A short axle carries each drive wheel of a robot vacuum outside its gearbox. From the gearbox's inner face, two sintered bushes with 4.03 mm bores lie at 1.6 to 5.6 mm and at 14.2 to 18.2 mm. A plastic gear is pressed on between them, at 9.8 to 14 mm. Outside, a plastic wheel hub with a 3.55 mm bore is pushed on from 20 mm and ends at 34.5 mm, its narrow bore at 31.5 mm; the wheel's middle plane is at 26.5 mm. The wheel carries 10 N, and 100 N in a knock, and is driven with up to 0.4 N m. Mopping brings damp. The yearly need is 120,000.

Bending sets the thickness. A 100 N knock acts 10.3 mm outside the middle of the outer bush, and 1,030 N mm / 6.1 mm³ gives 169 MPa at 3.96 mm diameter. At the step to 3.6 mm it is about 142 MPa, and in the valleys of the gear's knurl, 3.72 mm across, about 160 MPa. Cold-worked mild steel takes all three, so nothing needs hardening.

The piece is 29.3 mm long with a single step, and at this number it is headed from wire with hardly any scrap. The step at 20 mm is a stop: the hub is pushed up to it, and the wheel lands within 0.4 mm of its plane without a gauge.

Gear and hub are plastic and would slip on a smooth pin, so the axle is knurled under both. Smooth, at 3.96 mm in the gear's 3.94 mm bore, it would be gripped with about 10 MPa, and 10 MPa x 52 mm² x 0.2 friction x 1.98 mm would hold only about 0.2 N m of the 0.4 N m. The straight knurls are rolled on after heading, with 24 ridges each: 4.1 mm over the crests from 10.3 to 13.5 mm for the gear, and 3.75 mm from 22 to 30 mm for the hub, which still passes through the outer bush. The gear's ridges stand 0.07 mm proud over 3 mm of length, so 0.4 N m loads their flanks with 400 N mm / (24 x 0.07 mm x 3 mm x 2 mm), about 40 MPa, which the gear's acetal bears. The hub's ridges are longer and press less. A thin zinc coat guards against damp, and 0.07 mm of clearance in the bushes leaves room for it. Both ends are chamfered for pressing.

CAD program (build123d, mm):

```python
"""Axle."""

from build123d import *

AXLE_D = 4.0
AXLE_END_D = 3.6


def poly(corners, r=0.0):
    turning = sum(a[0] * b[1] - a[1] * b[0] for a, b in zip(corners, [*corners[1:], corners[0]]))
    with BuildSketch() as outline:
        Polygon(*(corners if turning > 0 else corners[::-1]), align=None)
        if r:
            fillet(outline.vertices(), r)
    return outline.sketch


def turned(profile, at=(0, 0), arc=360, first=0):
    """A profile of (r, z) revolved about the upright through a point."""
    with BuildPart() as feature:
        revolve(Plane.XZ.location * poly(profile), Axis.Z, arc)
    return Pos(*at) * Rot(0, 0, first) * feature.solid()


AXLE_START, AXLE_SHOULDER, AXLE_END = 1.7, 20.0, 31.0
KNURLS = [(4.1, 10.3, 13.5), (3.75, 22.0, 30.0)]  # under gear and hub: diameter over the crests, from z, to z
RIDGES, VALLEY = 24, 0.19  # number of ridges, depth between them


def axle_profile():
    r, end = AXLE_D / 2 - 0.02, AXLE_END_D / 2
    return [(0, AXLE_START), (r - 0.3, AXLE_START), (r, AXLE_START + 0.3), (r, AXLE_SHOULDER - 0.4), (end, AXLE_SHOULDER), (end, AXLE_END - 0.4), (end - 0.3, AXLE_END), (0, AXLE_END)]


def valleys(d):
    """The 90 degree valleys of a straight knurl that measures d over its crests."""
    with BuildSketch() as outline:
        with PolarLocations(d / 2, RIDGES, 180 / RIDGES):
            Rectangle(VALLEY * 2**0.5, VALLEY * 2**0.5, rotation=45)
    return outline.sketch


with BuildPart() as axle:
    add(turned(axle_profile()))
    for d, z0, z1 in KNURLS:  # their ends slope, to lead the plastic on
        add(turned([(0, z0), (d / 2 - 0.1, z0), (d / 2, z0 + 0.1), (d / 2, z1 - 0.1), (d / 2 - 0.1, z1), (0, z1)]))
        extrude(Pos(0, 0, z0) * valleys(d), amount=z1 - z0, dir=(0, 0, 1), mode=Mode.SUBTRACT)

result = axle.part
```
